Close the switch bay at the top of a toy's battery box. A child must not be able to open it while the box is on the toy.

Origin: middle of the box's lower edge on the toy's side; y up, z outward.
- The bay's rim is at z 15.8, 49 wide, from y 58 to 73; the walls are 1.2 thick.
- Switch and socket lie loose in ribs, with their outer faces at z 15.75. Keep them in.
- The top wall is open for the switch's lever at x −12, 9 wide, from z 10.3 out to the rim. The lever reaches z 13.8.
- A 2.2 x 9.5 screw comes from the toy's side at x 0, y 68.2. Its head bears at z 5, on a boss that ends at z 6.2.
- The battery lid meets you at y 58; its tongue, 18 wide, reaches under you to y 60.6, below z 15.8.

Yearly quantity 100,000.

The screw comes from the toy's side, so once the box is mounted its head is out of reach. That settles the shape: a plate, 1.2 mm thick, with one long post on its inner face.

The post reaches down to z 6.2 and stands on the box's boss. It is 5 mm across at the plate, with a 1.7 mm pilot that gives the screw about 8 mm of thread. Tightening it draws the plate on to the rim.

The plate's inner face lies 0.05 mm over switch and socket and so keeps both in their ribs. The same face holds down the lid's tongue. A small block reaches to z 14.3 and closes the lever's opening behind the lever, with 0.5 mm to spare. Two lips inside the side walls centre the plate.

All of this stands on one side of a flat plate, so it is a simple ABS moulding without slides.

The part in FreeCAD (millimetres):

```python
"""Switch cover."""

import FreeCAD as App
import Part
from FreeCAD import Vector
from math import radians, tan

THIN = 1.2  # small mouldings
RIB = 1.0
DRAFT = 1
PEG_GRIP = 4.3
BOX_W = 49
BOX_H = 73
BOX_D = 15.8
CELL_Y = 29.3
BAY_Y = 2 * CELL_Y - THIN
TONGUE_W = 18
LID_Y = BAY_Y + THIN / 2
SCREW_D = 2.2
PILOT_D = 1.7
COVER_SCREW_Y, COVER_SCREW_Z = 68.2, 5
FITTING_Y = BOX_H - 1.5  # tops of the switch and the socket
SWITCH_X = -12
SWITCH_Z = 12.3
SWITCH_LEVER = (4, 3, 4)
SWITCH_TRAVEL = 4


def lean(height, angle):
    return height * tan(radians(angle))


def outline(x, y, z, inset=0, r=0):
    """A rectangular wire, drawn in by inset; r rounds the two corners at the second y."""
    x0, x1 = x[0] + inset, x[1] - inset
    y0, y1 = y[0] + inset, y[1] - inset
    if not r:
        return Part.makePolygon([Vector(x0, y0, z), Vector(x1, y0, z), Vector(x1, y1, z), Vector(x0, y1, z), Vector(x0, y0, z)])
    r -= inset
    up = Vector(0, 0, 1)
    return Part.Wire([
        Part.makeLine(Vector(x0, y0, z), Vector(x1, y0, z)),
        Part.makeLine(Vector(x1, y0, z), Vector(x1, y1 - r, z)),
        Part.makeCircle(r, Vector(x1 - r, y1 - r, z), up, 0, 90),
        Part.makeLine(Vector(x1 - r, y1, z), Vector(x0 + r, y1, z)),
        Part.makeCircle(r, Vector(x0 + r, y1 - r, z), up, 90, 180),
        Part.makeLine(Vector(x0, y1 - r, z), Vector(x0, y0, z)),
    ])


def block(x, y, z, draft=0, r=0):
    """A box over three ranges that narrows toward the second z."""
    inset = lean(abs(z[1] - z[0]), draft)
    return Part.makeLoft([outline(x, y, z[0], 0, r), outline(x, y, z[1], inset, r)], True, True)


def pin(x, y, d, z0, z1, draft):
    """A round pin that narrows from z0 toward z1."""
    height = abs(z1 - z0)
    way = 1 if z1 > z0 else -1
    return Part.makeCone(d / 2, d / 2 - lean(height, draft), height, Vector(x, y, z0), Vector(0, 0, way))


def peg_hole(x, y, d, mouth_z, floor_z):
    """A hole with a lead-in and a straight seat; beyond the seat it has draft."""
    way, r = (1 if floor_z > mouth_z else -1), d / 2
    axis = Vector(0, 0, way)
    depth = abs(floor_z - mouth_z) - PEG_GRIP + 0.3
    end = r - lean(depth, 0.7)
    lead_in = Part.makeCone(r + 0.3, r, 0.3, Vector(x, y, mouth_z), axis)
    seat = Part.makeCylinder(r, PEG_GRIP - 0.6, Vector(x, y, mouth_z + way * 0.3), axis)
    tip = Part.makeCone(r, end, depth, Vector(x, y, mouth_z + way * (PEG_GRIP - 0.3)), axis)
    return lead_in.multiFuse([seat, tip])


def pair(solid):
    """A feature of the right side, and its mirror image."""
    return [solid, solid.mirror(Vector(0, 0, 0), Vector(1, 0, 0))]


def make_switch_cover():
    lever = (SWITCH_LEVER[0] + SWITCH_TRAVEL + 0.6) / 2
    foot = COVER_SCREW_Z + THIN
    cover = block((-BOX_W / 2, BOX_W / 2), (LID_Y + 0.1, BOX_H), (BOX_D, BOX_D + THIN), 3, 1.5)
    cover = cover.fuse(pin(0, COVER_SCREW_Y, 2 * SCREW_D + 0.6, BOX_D, foot, DRAFT))
    cover = cover.cut(peg_hole(0, COVER_SCREW_Y, PILOT_D, foot, BOX_D - 0.2))
    cover = cover.fuse(block((SWITCH_X - lever, SWITCH_X + lever), (FITTING_Y + 0.2, BOX_H - 0.1), (BOX_D, SWITCH_Z + SWITCH_LEVER[1] / 2 + 0.5), DRAFT))
    x = BOX_W / 2 - THIN - 0.1
    cover = cover.multiFuse(pair(block((x - RIB, x), (BAY_Y + THIN + 0.15, BOX_H - THIN - 0.15), (BOX_D, BOX_D - 1.5), 2)))  # lips
    cover = cover.cut(block((-TONGUE_W / 2 - 0.5, TONGUE_W / 2 + 0.5), (LID_Y + 1.3, LID_Y + 3.3), (BOX_D + THIN, BOX_D + THIN - 0.3), 10))
    return cover.removeSplitter()


result = make_switch_cover()
Part.show(result)
```
